Origin on the tip joint's axis; z to the fingertip, x toward the object, mm.
- The core of a robot fingertip, which takes 5 N at x 8.6, z 25.
- Turns -5 to 80 degrees between cheeks 13.2 apart, on two flanged bearings, 6 x 10 x 3 with an 11.2 flange.
- The link before it stops it at both ends: at -6.5 degrees under its back, at z 0.5, and at 83 degrees by a 1.4 x 6 stud in its front, at y -3.6, z 5.6, whose head stands 2.1 off the face.
- That link's hard covers lie outside the cheeks. With the finger straight they reach x 10.2 in front, and at the back they curve round the joint at a radius of 11.3 about z -1.5.
- A 14 mm pulley, 3 wide, sits on the centre plane. Two 0.45 ropes at y ±0.65 come over it with up to 35 N each, pass behind a 4 mm cross pin at x -4.4, z 11, and end in 4 x 5 x 3 brass nuts on M2 screws. Each needs 5 of adjustment.
- A soft pad covers the front from z 14.6 to 37. A hard cover, 16 wide inside, clips over the back.
- Under the pad lies a 7.6 force film with a 6.4 wide tail. Its two 1.5 leads arrive one on each flank, and a tug must not reach it.
- 100 a year.

So many pockets and crossing ways in a piece this small suit powder printing, and PA12 is strong enough for 5 N. It is printed on its flank. The bearing seats are then reamed to 9.96 mm for a press fit and the flange seats milled.

The root is 12.6 mm wide, 0.3 mm clear of each cheek, and slotted 3.6 mm for the pulley. From there the ropes' way runs behind the cross pin into a pocket at the back, from z 14 to 24.5, where the nuts slide. The screws pass through the 2.5 mm wall above it, with their heads at z 27, so tension is set from the tip end with the back cover off.

In front, a tongue 9 mm wide reaches z 30.5. The pad fits over it and the film lies on its flat face, with a pocket below for the tail. Each lead is pulled through a 1.4 mm bore, tighter than its 1.5 mm jacket. That is only 0.1 mm of grip, and powder printing can miss a bore by 0.2 mm or more, so the bore alone may not stop a tug. Both bores must be drilled to 1.4 mm after printing, and each lead fixed in its bore with a drop of glue once the film is in place. Small pockets in the flanks take the back cover's clips.

The part in build123d (millimetres):

```python
"""Distal link."""

import math
from collections import namedtuple
from functools import cache
from build123d import *

GAP = 0.3  # between printed faces that move
LEAD_D = 1.5
LEAD_GRIP, LEAD_GRIP_Y = LEAD_D - 0.1, 5.9  # the bores that grip the leads, and the y at which they begin
FLANGE = 0.5
NYLON_PRESS = 0.04  # what a reamed seat in nylon is under its bearing or dowel
BEARING_FLANGE = (11.2, 0.6)
BEARING_SEAT = 10 - NYLON_PRESS
FLANGE_SEAT = BEARING_FLANGE[0] + GAP
PULLEY_BEARING = (6, 10, 3)
TIP_ROOT_R = 7
TIP_ROOT_Y = 6.3
DISTAL_Y = 8.5
ROPE_D = 0.45
COUPLING_Y = 0.65
Pulley = namedtuple("Pulley", "r width bore grooves wire")  # r: to the wire's centre; a bearing is bonded into its bore
TIP_PULLEY = Pulley(6.5, 3, PULLEY_BEARING[1] + 0.02, (-COUPLING_Y, COUPLING_Y), ROPE_D)
TURN_PIN, TURN_PIN_AT, TURN_PIN_Y = (4, 10), (-4.4, 11), 6  # the hollow pin in the fingertip's flank
STUB = (1.4, 6)
STUB_AT = (7.4, -3.6, 5.6)
STUB_OUT = 2.1
ANCHOR = (4, 5, 3)
ANCHOR_X = -6.6
TENSION_Y = 3.1
ANCHOR_WAY = (14, 24.5)
TENSION_SEAT = 27
TENSION_CLEAR = 2.4
Skin = namedtuple("Skin", "half crease top flat")  # a cover's section: flank at y = half up to x = crease, back at x = top
MIDDLE_SKIN = {1: Skin(10.6, 6.9, 10.2, 6.5), -1: Skin(10.6, 7.2, 11.3, 6.3)}
CROWN_DROP = 1.5
COVER_WALL = 1.2
Barbs = namedtuple("Barbs", "places height")
BARB_L = 4
NAIL_BARBS = Barbs((15.5,), 0.45)
NAIL_X = -4.4
NAIL_ROWS = [(0.5, 9.3, 11.4), (10, 9.3, 11.4), (19, 9.3, 11.4), (26, 9, 11.4), (31, 8.1, 10.9), (35, 6.5, 9.7), (38, 4.4, 8.4)]  # z, half width, back
PAD_ROWS = [(14.6, 9, 9.1), (19, 9.1, 9.4), (23.5, 8.9, 9), (27, 8.5, 7.9), (30, 7.8, 6.1), (33, 6.6, 3.3), (35.3, 5, 0.1), (37, 2.8, -3.2)]  # z, half width, front
PAD_STEP, LEAD_HOLE = (1.5, 20), (-0.7, 17.6)  # x, z
PAD_DRAFT = 3  # the step rises toward the nail, so that the halves of the pad's mould shut on a slope
TONGUE_X, TONGUE_Y, TONGUE_END = 4.5, 4.5, 30.5
SENSOR_T = 0.3
SENSOR_Z = 24.5
TAIL_W, TAIL_L, TAIL_BEND, TAIL_Z, TAB = 6.4, 12, 2.2, 15.1, (4.2, 0.8, 2.54)  # its tail, from the head's centre, bends into the link; the tabs' length, width and pitch
SIDES = (1, -1)
CUT = Mode.SUBTRACT
UP = (Align.CENTER, Align.CENTER, Align.MIN)


def block(x, y, z, mode=Mode.ADD):
    """A box between two values along each axis; a single number is a half width."""
    low, high = zip(*(sorted(v) if isinstance(v, tuple) else (-v, v) for v in (x, y, z)))
    with Locations(low):
        Box(*(b - a for a, b in zip(low, high)), align=Align.MIN, mode=mode)


def rod(d, start, end, mode=Mode.ADD):
    way = Vector(end) - Vector(start)
    with Locations(Plane(start, z_dir=way).location):
        Cylinder(d / 2, way.length, align=UP, mode=mode)


def hole(d, start, end, lead=0.0):
    """A hole with a lead-in chamfer at its start."""
    rod(d, start, end, CUT)
    if lead:
        with Locations(Plane(start, z_dir=Vector(end) - Vector(start)).location):
            Cone(d / 2 + lead, d / 2, lead, align=UP, mode=CUT)


def outline(points, plane=Plane.XZ, discs=(), rounds=None):
    """A polygon, with discs (x, y, radius) added and corners {index: radius} rounded."""
    with BuildSketch(plane) as sketch:
        if points:
            Polygon(*points, align=None)
        for k, radius in (rounds or {}).items():
            fillet(sketch.vertices().sort_by_distance((*points[k], 0))[0], radius)
        for x, y, radius in discs:
            with Locations((x, y)):
                Circle(radius)
    return sketch.sketch


def mirrored(points):
    """The whole of a symmetric polygon from its right half."""
    return [*points, *((-x, y) for x, y in reversed(points))]


def across(sketch, y0, y1, mode=Mode.ADD):
    """Extrudes a side view between y0 and y1 on both flanks; y0 = 0 goes right through."""
    for a, b in ((-y1, y1),) if y0 == 0 else ((y0, y1), (-y1, -y0)):
        extrude(Pos(0, a, 0) * sketch, b - a, dir=(0, 1, 0), mode=mode)


def bearing_seats(root):
    hole(BEARING_SEAT, (0, -root, 0), (0, root, 0))
    for s in SIDES:
        hole(FLANGE_SEAT, (0, s * root, 0), (0, s * (root - BEARING_FLANGE[1]), 0))
        hole(BEARING_SEAT, (0, s * (root - BEARING_FLANGE[1]), 0), (0, 0, 0), 0.3)


def inside(skin, wall=COVER_WALL):
    return Skin(skin.half - wall - 0.1, skin.crease - 0.45 * wall, skin.top - wall, skin.flat - 0.45 * wall)


def skin_section(side, skin, z, radius=0.0, edge=0.0):
    half = [(edge, skin.half), (skin.crease, skin.half), (skin.top, skin.flat)]
    points = [(side * x, y) for x, y in [*half, *((x, -y) for x, y in reversed(half))]]
    return outline(points, Plane.XY.offset(z), rounds={k: radius for k in (1, 2, 3, 4) if radius})


def barbs(side, size, flank, edge, mode=Mode.ADD):
    """The covers' barbs, or cut, their pockets in a link whose flank lies at y = flank. They go on over 30 degrees or less, and pull off over 45."""
    play, tip = 0.1 * (mode == CUT), flank + 0.1 - size.height
    wedge = [(edge + 0.1 - 2 * play, flank + 0.1), (edge + 1.05 - 2 * play, tip - play), (edge + 1.3, tip - play), (edge + 1.3 + size.height + play, flank + 0.1)]
    for s in SIDES:
        for z in size.places:
            section = outline([(side * (x + play / 2), s * y) for x, y in wedge], Plane.XY.offset(z - BARB_L / 2 - 2 * play))
            extrude(section, BARB_L + 4 * play, dir=(0, 0, 1), mode=mode)


def crown_way(skin, root):
    # squares a link's shoulders at the back, so that the cover of the link before it comes straight off
    for s in SIDES:
        block((-15, 0), (s * root, s * 15), (0, skin.top - CROWN_DROP + 0.2), CUT)


NAIL_SKIN = Skin(NAIL_ROWS[0][1], 7.9, NAIL_ROWS[0][2], 5.6)
NAIL_FLANK = NAIL_SKIN.half - COVER_WALL - 0.2
TIP_RELIEF = (0, -CROWN_DROP, MIDDLE_SKIN[-1].top + 0.2)
ANCHOR_HALF = ANCHOR[1] + GAP


def fingertip_core(half):
    """The step and the tongue of the distal link, which the pad fits over."""
    heel, (x, z) = PAD_ROWS[0][0], PAD_STEP
    rise = (x - NAIL_X) * math.tan(math.radians(PAD_DRAFT))
    across(outline([(NAIL_X, heel - 1), (x, heel - 1), (x, z), (NAIL_X, z + rise)]), 0, half)
    across(outline([(NAIL_X, heel - 1), (TONGUE_X, heel - 1), (TONGUE_X, TONGUE_END - 2), (TONGUE_X - 2, TONGUE_END), (NAIL_X, TONGUE_END)]), 0, TONGUE_Y)


def lead_ways():
    x, z = LEAD_HOLE
    with BuildSketch(Plane.XZ) as slot:
        with Locations((x, z - 1)):
            SlotOverall(4.4, LEAD_D + 0.7, rotation=90)
    return slot.sketch


def lead_grip(side):
    """A lead runs straight from the mouth of the bore that grips it to its tab on the sensor: both points, and the way."""
    x, z = LEAD_HOLE
    mouth, tab = Vector(x, side * LEAD_GRIP_Y, z - 0.6), Vector(x, side * TAB[2] / 2, TAIL_Z + SENSOR_T + LEAD_D / 2)
    return mouth, tab, (tab - mouth).normalized()


def lead_grip_holes():
    """(start, end) of the two bores, which keep pull and twist off the sensor's tabs."""
    return [(mouth - way, tab) for mouth, tab, way in map(lead_grip, SIDES)]


def distal_holes():
    """(diameter, start, end) of the holes for the hollow pin and the stud."""
    (x, z), (face, y, height) = TURN_PIN_AT, STUB_AT
    return [(TURN_PIN[0], (x, DISTAL_Y, z), (x, TURN_PIN_Y - TURN_PIN[1] - 0.5, z)), (STUB[0], STUB_AT, (face + STUB_OUT - STUB[1], y, height))]


@cache
def make_distal_link():
    """The fingertip's core: a slotted root for its pulley, a pocket for the coupling wires' anchors, seats for nail, pad and sensor, and the leads' ways."""
    heel, front, slot = PAD_ROWS[0][0], STUB_AT[0], TIP_PULLEY.width / 2 + GAP
    with BuildPart() as link:
        extrude(outline([(NAIL_X, -DISTAL_Y), (front + 0.5, -DISTAL_Y), (front + 0.5, DISTAL_Y), (NAIL_X, DISTAL_Y)], Plane.XY.offset(8), rounds={1: 5.5, 2: 5.5}), heel - 8)
        extrude(skin_section(-1, inside(NAIL_SKIN)._replace(half=NAIL_FLANK), NAIL_ROWS[0][0], edge=-NAIL_X), TENSION_SEAT - NAIL_ROWS[0][0])
        fingertip_core(DISTAL_Y)
        across(outline([(0, 0), (12, 0), (12, MIDDLE_SKIN[1].top + 0.8), (0, MIDDLE_SKIN[1].top + 0.2)], discs=[TIP_RELIEF]), TIP_ROOT_Y, 12, CUT)
        crown_way(MIDDLE_SKIN[-1], TIP_ROOT_Y)
        across(outline(mirrored([(TIP_ROOT_R, 0), (front, 4), (front, 8)]), discs=[(0, 0, TIP_ROOT_R)]), 0, TIP_ROOT_Y)
        # the wires' way: over the pulley, behind the hollow pin, and up into the anchors' pocket
        way = [(12, -8), (12, 3), (2, 7.2), (TURN_PIN_AT[0], TURN_PIN_AT[1] - 1), (TURN_PIN_AT[0], ANCHOR_WAY[0]), (-12, ANCHOR_WAY[0]), (-12, -8)]
        across(outline(way, discs=[(0, 0, TIP_PULLEY.r + FLANGE + GAP)]), 0, slot, CUT)
        block((-12, NAIL_X), ANCHOR_HALF, ANCHOR_WAY, CUT)
        bearing_seats(TIP_ROOT_Y)
        for d, start, end in distal_holes():
            hole(d, start, end)
        for s in SIDES:
            hole(TENSION_CLEAR, (ANCHOR_X, s * TENSION_Y, TENSION_SEAT), (ANCHOR_X, s * TENSION_Y, ANCHOR_WAY[1]))
        across(lead_ways(), LEAD_GRIP_Y, DISTAL_Y, CUT)
        for start, end in lead_grip_holes():
            hole(LEAD_GRIP, start, end)
        block((tail_end() - TAB[0] - GAP, TONGUE_X), TAIL_W / 2 + GAP, (heel, LEAD_HOLE[1] + 0.8), CUT)  # the sensor's tail
        barbs(-1, NAIL_BARBS, NAIL_FLANK, -NAIL_X, CUT)
    return link.part


def tail_end():
    """The x at which the sensor's film ends and its tabs begin."""
    straight = TAIL_L - (SENSOR_Z - TAIL_Z - TAIL_BEND) - TAIL_BEND * math.pi / 2
    return TONGUE_X + SENSOR_T - TAIL_BEND - straight


result = make_distal_link()
```
